Needed: a support for one end of a conduit loop beside a robot's shoulder. The loop's other end is clamped to the swinging arm. It lasts only if both clamps lie in one upright plane, so that the conduit bends without twisting.

- The support stands on a level deck, z = 0, with two M6 threads at x = ±10, y = 0.
- The clamp's seat faces −x, in the plane x = −129.
- Clamp centre at y = 120, z = 160. Its two M6 screws are 40 mm apart, on a line that leans 20° from upright, the upper one toward y = 0.
- The conduit may snag: allow 100 N along x at the clamp.
- The place is open to spatter and knocks.
- One per robot, 300 robots a year.

The clamp seat is upright and the deck level, 129 mm apart, so the natural form is one bent angle: laser-cut S235, bent once and powder-coated.

The foot is 150 mm long and 30 mm wide, and reaches from the threads out to the clamp's plane. There the leg turns up. From 40 mm height it runs out slantwise as a wing to the two clamp threads, with a 12 mm radius round each. The clamp's lean is simply cut into the hole pattern, so the bend stays square.

The snag load gives 100 N × 160 mm = 16 N m in the foot and, as the clamp stands 120 mm to the side, another 12 N m that turns the foot sideways on the deck. At the first screw hole, (30 − 6.6) × 6² / 6 = 140 mm³ remain, which gives 114 MPa. Sideways, 6 × (30³ − 6.6³) / (6 × 30) = 890 mm³ remain, which adds 13 MPa at the edge. Together that is 127 MPa, a little over half the yield. Six millimetres also suits the M6 threads, tapped straight into the wing. The inside bend radius equals the thickness.

CAD program (CadQuery, mm):

```python
"""Cable outrigger. Here x = 0 is the clamp's seat, so the deck's threads lie at x = 119 and 139; y and z are the brief's."""

import math
import cadquery as cq

CLEAR = {6: 6.6}

FOOT, LEG, WIDTH, THICK = 150, 40, 30, 6
FOOT_HOLES = [(119, 0), (139, 0)]
WING_R = 12
J2_CLAMP_PITCH = 40
OUTRIGGER_END = (120, 160)
OUTRIGGER_TILT = 20
THREAD = 6


def polar(radius, angle, centre=(0, 0)):
    return centre[0] + radius * math.cos(math.radians(angle)), centre[1] + radius * math.sin(math.radians(angle))


def tangent_point(corner, centre, r, side):
    """Where a line from a corner touches a circle; side is 1 for the circle's left, -1 for its right, seen from the corner."""
    u, v = corner[0] - centre[0], corner[1] - centre[1]
    angle = math.atan2(v, u) - side * math.acos(r / math.hypot(u, v))
    return polar(r, math.degrees(angle), centre)


# A bent angle: the foot lies along +x, the leg stands at x = 0
t = THICK  # the inside radius is one thickness
angle = (
    cq.Workplane("XZ")
    .moveTo(2 * t, 0)
    .lineTo(FOOT, 0)
    .lineTo(FOOT, t)
    .lineTo(2 * t, t)
    .tangentArcPoint((t, 2 * t), relative=False)
    .lineTo(t, LEG)
    .lineTo(0, LEG)
    .lineTo(0, 2 * t)
    .tangentArcPoint((2 * t, 0), relative=False)
    .close()
    .extrude(WIDTH / 2, both=True)
)

# The leg goes on as a wing, from its end to the clamp's two threads
lower = polar(J2_CLAMP_PITCH / 2, OUTRIGGER_TILT - 90, OUTRIGGER_END)
upper = polar(J2_CLAMP_PITCH / 2, OUTRIGGER_TILT + 90, OUTRIGGER_END)
wing = (
    cq.Workplane("YZ")
    .moveTo(-WIDTH / 2, LEG)
    .lineTo(WIDTH / 2, LEG)
    .lineTo(*tangent_point((WIDTH / 2, LEG), lower, WING_R, -1))
    .tangentArcPoint(polar(WING_R, OUTRIGGER_TILT, lower), relative=False)
    .lineTo(*polar(WING_R, OUTRIGGER_TILT, upper))
    .tangentArcPoint(tangent_point((-WIDTH / 2, LEG), upper, WING_R, 1), relative=False)
    .close()
    .extrude(t)
)

foot_holes = cq.Workplane("XY").pushPoints(FOOT_HOLES).circle(CLEAR[6] / 2).extrude(t)
threads = cq.Workplane("YZ").pushPoints([lower, upper]).circle(THREAD / 2).extrude(t)

result = angle.union(wing).cut(foot_holes).cut(threads)
```
